- Purpose: close the long upright slot in a column's cladding against dust and fingers, while a carriage that reaches through the slot travels up and down.
- The slot is 155 mm wide. Measured from its front edge, the carriage leaves a passage from 12 mm in front to 192 mm behind, 7 mm deep and beginning 26 mm behind the cladding, through which the closure can run. The closure itself stands still.
- It is clamped at top and bottom against bars 20 mm high, whose middles are 2,856 mm apart.
- The clamping screws are M6: 100 mm apart at the top, 154 mm at the bottom, both pairs centred on the slot.
- The carriage passes at 500 mm/s, but at no more than 100 mm/s while a person is near. The closure is in plain view.
- We need 40 a year.

Because the carriage passes round it, the closure can be one still strip with no rollers or folds. It has to be thin, limp enough to forgive a touch and tidy to look at, so I use polyester fabric coated with polyurethane, 1 mm thick. Hung in the middle of the 7 mm passage it has 3 mm on each side.

The strip is 200 mm wide, 2 mm clear of the passage at each edge. It overlaps the slot by 10 mm in front and 35 mm behind, so the screw pairs, centred on the slot, lie 12.5 mm off the strip's own middle. Its length is 2,873 mm, which brings the ends, once it is stretched, within 0.3 mm of the outer edges of the bars. The four holes are 6.6 mm, 10 mm from the ends.

With holes exactly as far apart as the screws, nothing would pull the strip taut, and 1 mm of slack can let it bow by over 30 mm, where it has only 3 mm. So the two pairs are 2,853 mm apart, 3 mm less than the screws, and the strip is stretched by 2.4 mm as it is screwed on; the play of the holes on the screws takes up the other 0.6 mm.

The strip doesn't keep fingers out altogether. It stands 29 mm behind the cladding, so a finger can reach round its front edge, and the carriage sweeps that gap. No strip that fits the passage can close it. People depend there on the limit of 100 mm/s, and a warning of crushed fingers must go beside the slot. Whether that is enough, or the carriage must stand still while anyone can reach the slot, is for the lead engineer to decide.

Laser cutting makes outline and holes in one go and seals the edges, so they don't fray and need no hem. The coating must not be PVC, which gives off hydrogen chloride under the laser.

The model, in CadQuery, with the strip unstretched:

```python
"""Band.

The model's origin is the middle of the strip's rear face; x points to the front, y up and z out of the column.
BAND_X and SLOT_X share another zero, from which the slot's front edge lies at -100; HOLDER_Z are heights.
"""

import cadquery as cq

BAND_X = (-290, -90)
BAND_T = 1
BAND_SHORT = 3  # the hole pairs are so much closer together than the screws, which stretch the strip taut
HOLDER_Z = (56, 2912)
HOLDER_H = 20
HOLDER_HOLES = (154, 100)  # between the screws of the lower and the upper bar; the carriage comes down between the lower ones
SLOT_X = (-255, -100)
SLOT_MID = sum(SLOT_X) / 2


def spaced(count, pitch):
    return [(i - (count - 1) / 2) * pitch for i in range(count)]


CLEARANCE = {2: 2.4, 3: 3.4, 4: 4.5, 5: 5.5, 6: 6.6, 8: 9, 10: 11, 12: 13.5, 16: 17.5, 20: 22}
BAND_MID = sum(BAND_X) / 2 - SLOT_MID
PAIRS_APART = HOLDER_Z[1] - HOLDER_Z[0] - BAND_SHORT

band = (
    cq.Workplane("XY")
    .rect(BAND_X[1] - BAND_X[0], PAIRS_APART + HOLDER_H)
    .pushPoints([(x - BAND_MID, y) for y, pitch in zip(spaced(2, PAIRS_APART), HOLDER_HOLES) for x in spaced(2, pitch)])
    .circle(CLEARANCE[6] / 2)
    .extrude(BAND_T)
)

result = band
```
